This piece joins a toy robot's fist to its forearm, which is simply the elbow drive. Measured along the arm from the elbow axis, the drive ends at 27 mm, with a swelling 13 mm wide to 27.6 mm. It is 20 mm wide and 23 mm between its flanks. Case screws of 1.7 mm sit at 25 mm, 8 mm to each side of the middle, on both flanks, and only the corners round them are flat, beyond 22.6 mm and 5.6 mm off the middle, with a 1.2 mm radius where these two edges meet. The fist begins at 34.5 mm with a central socket of 6.16 x 5.16 mm, 8.2 mm deep, crossed by a 1.7 mm screw at 38.4 mm. A child may pull the fist with 10 N, 50 mm from the axis. Make 40,000 a year, to match painted limbs.

The shape is a cap with four ears at one end and a peg at the other, which is one moulding. PC-ABS is tougher than plain ABS and takes paint.

The cap is 20 x 26.6 mm outside and hollow, so its rim closes on the drive's end and clears the swelling. The ears are 1.2 mm thick and lie in the flat corners, where the drive's own screws hold them. Their inner corners are rounded to 1.2 mm, because square ones would cut about 0.04 mm into the radius of the flat corners.

The peg is 6 x 5 mm and 8 mm long. It isn't round, so the fist can't turn on it. It is weakest at the cross hole, where 10 N x 11.6 mm bends a section 4.1 mm wide and 5 mm high with about 7 MPa. A round collar 1 mm high gives the fist its seat, clear of the cap's edges. The tool opens along the arm, and slides form the cross holes.

The part in OpenSCAD (millimetres):

```openscad
// Wrist plate.

$fn = 96;

DRAFT = 0.7;
EAR_DRAFT = 0.55;
SMALL_CLEAR = 1.9;
CASE_FAR = 27;
CASE_HALF = 10;
CASE_FACE = 11.5;
// inner corner of an ear, 0.3 mm inside the edges of the drive's flat corner
EAR_X = 22.9;
EAR_Y = 5.9;
EAR_R = 1.2;
SCREW_FAR = 25;
SCREW_Y = 8;
WRIST_END = 33.5;
WRIST_HALF = 13.3;
WRIST_EAR_T = 1.2;
PEG_SIZE = [8, 6, 5];
PEG_Z = 0;
HAND_SCREW_X = 38.4;
FIST_START = 34.5;

start = CASE_FAR + 0.1;
ear_start = start + 0.2;
eps = 0.01;

// Places children across the forearm; their x is the hand's y, their y the hand's z.
module across_arm(x) {
    translate([x, 0, 0]) rotate([90, 0, 90]) children();
}

// A rounded block that narrows upwards from its size at z = 0; it reaches below that by under.
module drafted_block(width, depth, height, radius, under = 0) {
    hull()
        for (x = [-1, 1], y = [-1, 1])
            translate([x * (width / 2 - radius), y * (depth / 2 - radius), -under])
                cylinder(
                    h = height + under,
                    r1 = radius + under * tan(DRAFT),
                    r2 = radius - height * tan(DRAFT)
                );
}

// How far an ear's sides have moved in at x
function ear_taper(x) = (ear_start - x) * tan(EAR_DRAFT);

// The ears' inner corners clear the radius of the drive's flat corners
module ear_side() {
    cx = EAR_X + EAR_R;
    cy = EAR_Y + ear_taper(cx) + EAR_R / cos(EAR_DRAFT);
    steps = 24;
    polygon(concat(
        [for (i = [0 : steps])
            let (a = 180 + (90 - EAR_DRAFT) * i / steps)
            [cx + EAR_R * cos(a), cy + EAR_R * sin(a)]],
        [
            [ear_start, EAR_Y],
            [ear_start, CASE_HALF - 0.05],
            [EAR_X, CASE_HALF - 0.05 - ear_taper(EAR_X)]
        ]
    ));
}

module ear_thickness() {
    x0 = EAR_X - 1;
    x1 = ear_start + 1;
    polygon([
        [x0, CASE_FACE + ear_taper(x0)],
        [x1, CASE_FACE + ear_taper(x1)],
        [x1, CASE_FACE + WRIST_EAR_T - ear_taper(x1)],
        [x0, CASE_FACE + WRIST_EAR_T - ear_taper(x0)]
    ]);
}

module ear() {
    intersection() {
        linear_extrude(WRIST_HALF + 1) ear_side();
        rotate([90, 0, 0])
            linear_extrude(2 * CASE_HALF + 2, center = true) ear_thickness();
    }
}

module shell() {
    difference() {
        across_arm(start)
            drafted_block(2 * CASE_HALF, 2 * WRIST_HALF, WRIST_END - start, 0.6);
        across_arm(start)
            drafted_block(2 * (CASE_HALF - 1.4), 2 * CASE_FACE, WRIST_END - 1.6 - start, 0.8, eps);
    }
}

module screw_hole(x, y) {
    translate([x, y, 0])
        cylinder(h = 2 * WRIST_HALF, d = SMALL_CLEAR, center = true);
}

difference() {
    union() {
        shell();
        for (y = [0, 1], z = [0, 1])
            mirror([0, y, 0]) mirror([0, 0, z]) ear();
        across_arm(WRIST_END - eps)
            translate([0, PEG_Z, 0])
                cylinder(h = FIST_START - WRIST_END + eps, d = 10.5);
        across_arm(FIST_START)
            translate([0, PEG_Z, 0])
                drafted_block(PEG_SIZE[1], PEG_SIZE[2], PEG_SIZE[0], 0.6, eps); // keyed
    }
    for (y = [-SCREW_Y, SCREW_Y])
        screw_hole(SCREW_FAR, y);
    screw_hole(HAND_SCREW_X, 0);
}
```
